- This shaft links the two stages of a small reducer. It takes 5.4 N m from a wheel at its rear and passes it to the output wheel, at 299 rpm, both ways.
- Datum: rear face of a fixed thrust washer (8.1 bore, 1 thick); distances rearward.
- Front: needle bearing for an 8 mm shaft, -11.25 to -1.25; housing wall at -11.5.
- Output wheel: 48 teeth, module 1, right-hand helix 10.5°, shift -0.3, centres 30, teeth from 0.5 to 20.5. It must turn 11/48 as fast.
- Ball bearing 9 x 24 x 7 from 22.5 to 29.5.
- Driving wheel: 9 mm bore, 29.5 to 41.5, key 3 x 3 x 10, held by a circlip. Housing wall at 45.5.
- Needle bearing load 570 N, 16.75 mm from the middle of the mesh; net thrust 70 N.
- Greased for life; 12,000 a year.

Eleven teeth of module 1 leave a root of only 9.3 mm, too little for a separate pinion on a 9 mm shaft. Shaft and pinion are therefore one piece of 16MnCr5, turned from bar, hobbed, case-hardened and ground.

Bending is worst in the middle of the mesh: 570 N x 16.75 mm / 79 mm³ = 121 MPa at the root, low for this steel. The teeth are 22 mm long. They overlap the output wheel, and their rear end is the shoulder for the ball bearing.

In front, a 9.2 mm shoulder runs against the thrust washer. It lies just below the tooth roots, so the hob passes over it. The 8 mm journal is 11 mm long and serves directly as the track for the needles, which also calls for a hard surface. The rear seat is 9 mm throughout, with keyway and circlip groove. The shaft is 55.5 mm long and ends 1 mm before the wall.

The model, in CadQuery:

```python
"""Countershaft. z runs rearward from its front end, which lies 11 in front of the brief's datum.

Values named *_AT count rearward from the gearmotor's flange face, 14.5 in front of that datum.
"""

from math import acos, atan, cos, degrees, pi, radians, sin, tan
import cadquery as cq

TIGHT = 0.03
K5 = 0.005
LEAD_IN = (0.4, 1.1)
B6004_W = 12  # ISO 15
B609_D, B609_W = 9, 7
NEEDLE_BEARING_BORE = 8  # shaft diameter, inside the needles
FIRST_KEY = (3, 10, 1.8)  # DIN 6885 A: width, length, depth in shaft
CLIP9_GROOVE, CLIP9_SLOT = 8.6, 1.1  # DIN 471
THRUST8_T = 1
CENTRES, PRESSURE_ANGLE, BACKLASH = 30, 20, 0.05
ADDENDUM, DEDENDUM = 0.95, 1.25  # in modules; the shortened tips keep a land of over 0.4 module for hardening
HELIX_2 = degrees(acos((11 + 48) / 2 / CENTRES))
WHEEL_1_WIDTH = 8
PINION_2 = (1, 11, 0.3, -HELIX_2, 22)  # module, teeth, shift, helix, width
FIRST_HUB_L = 4
OUT_HUB_L = 2
FRONT_BEARING_AT = 1
NEEDLE_SEAT_AT = 3
THRUST_AT = 13.5
BRIDGE_AT = 37
THRUST_D = 9.2
STEP = 0.5
OUT_WHEEL_AT, FIRST_WHEEL_AT, COUNTER_AT = FRONT_BEARING_AT + B6004_W, BRIDGE_AT + B609_W, NEEDLE_SEAT_AT + STEP
OUT_TEETH_AT, FIRST_CLIP_AT = OUT_WHEEL_AT + OUT_HUB_L, FIRST_WHEEL_AT + FIRST_HUB_L + WHEEL_1_WIDTH
COUNTER_L = FIRST_CLIP_AT + 3 - COUNTER_AT
FIRST_KEY_AT = (FIRST_WHEEL_AT + FIRST_CLIP_AT) / 2
RELIEF_D = 18


def on_circle(d, angle):
    return d / 2 * cos(radians(angle)), d / 2 * sin(radians(angle))


def ring(od, bore, length, z=0):
    return cq.Workplane("XY", origin=(0, 0, z)).circle(od / 2).circle(bore / 2).extrude(length)


def stepped(start, *steps):
    """The outline of a shaft from steps (diameter, where it ends, chamfer or lead-in of its free edges)."""
    outline, ds = [], [0, *(s[0] for s in steps), 0]
    for i, (d, end, edge) in enumerate(steps):
        r, (c, run) = d / 2, edge if isinstance(edge, tuple) else (edge, edge)
        outline += [(r - c, start), (r, start + run)] if c and ds[i] < d else [(r, start)]
        outline += [(r, end - run), (r - c, end)] if c and ds[i + 2] < d else [(r, end)]
        start = end
    return outline


def shaft(outline):
    return (
        cq.Workplane("XZ")
        .polyline([(0, outline[0][1]), *outline, (0, outline[-1][1])])
        .close()
        .revolve(360, (0, 0, 0), (0, 1, 0))
    )


def keyway(key, d, z):
    width, length, depth = key
    seat = cq.Plane(origin=(d / 2 - depth, 0, z), xDir=(0, 0, 1), normal=(1, 0, 0))
    return cq.Workplane(seat).slot2D(length, width - TIGHT).extrude(width)  # P9


def toothed(gear):
    """Helical involute teeth from z = 0, where a tooth points along x."""
    module, teeth, shift, helix, width = gear
    helix, normal = radians(helix), radians(PRESSURE_ANGLE)
    pitch, across = module * teeth / cos(helix), atan(tan(normal) / cos(helix))
    base, tip = pitch * cos(across), pitch + 2 * (ADDENDUM + shift) * module
    root, step = tip - 2 * (ADDENDUM + DEDENDUM) * module, 360 / teeth

    def half(d):
        roll = acos(min(base / d, 1))
        return degrees((pi / 2 + 2 * shift * tan(normal)) / teeth - BACKLASH / pitch + tan(across) - across - tan(roll) + roll)

    flank = [root + (tip - root) * i / 4 for i in range(5)]
    section = cq.Workplane("XY").moveTo(*on_circle(root, -half(root)))
    for a in (step * i for i in range(teeth)):
        rise = [on_circle(d, a - half(d)) for d in flank]
        fall = [on_circle(d, a + half(d)) for d in reversed(flank)]
        section = (
            section.spline(rise[1:], includeCurrent=True)
            .threePointArc(on_circle(tip, a), fall[0])
            .spline(fall[1:], includeCurrent=True)
            .threePointArc(on_circle(root, a + step / 2), on_circle(root, a + step - half(root)))
        )
    return section.close().twistExtrude(width, degrees(2 * width * tan(helix) / pitch))


COUNTER_OUTLINE = stepped(0, (NEEDLE_BEARING_BORE - K5, THRUST_AT + THRUST8_T - COUNTER_AT, LEAD_IN),
                          (THRUST_D, BRIDGE_AT - COUNTER_AT, 0), (B609_D + K5, COUNTER_L, LEAD_IN))

result = (
    shaft(COUNTER_OUTLINE)
    .cut(ring(RELIEF_D, CLIP9_GROOVE, CLIP9_SLOT, FIRST_CLIP_AT - COUNTER_AT))
    .union(toothed(PINION_2).translate((0, 0, OUT_TEETH_AT - COUNTER_AT)))
    .cut(keyway(FIRST_KEY, B609_D, FIRST_KEY_AT - COUNTER_AT))
)
```
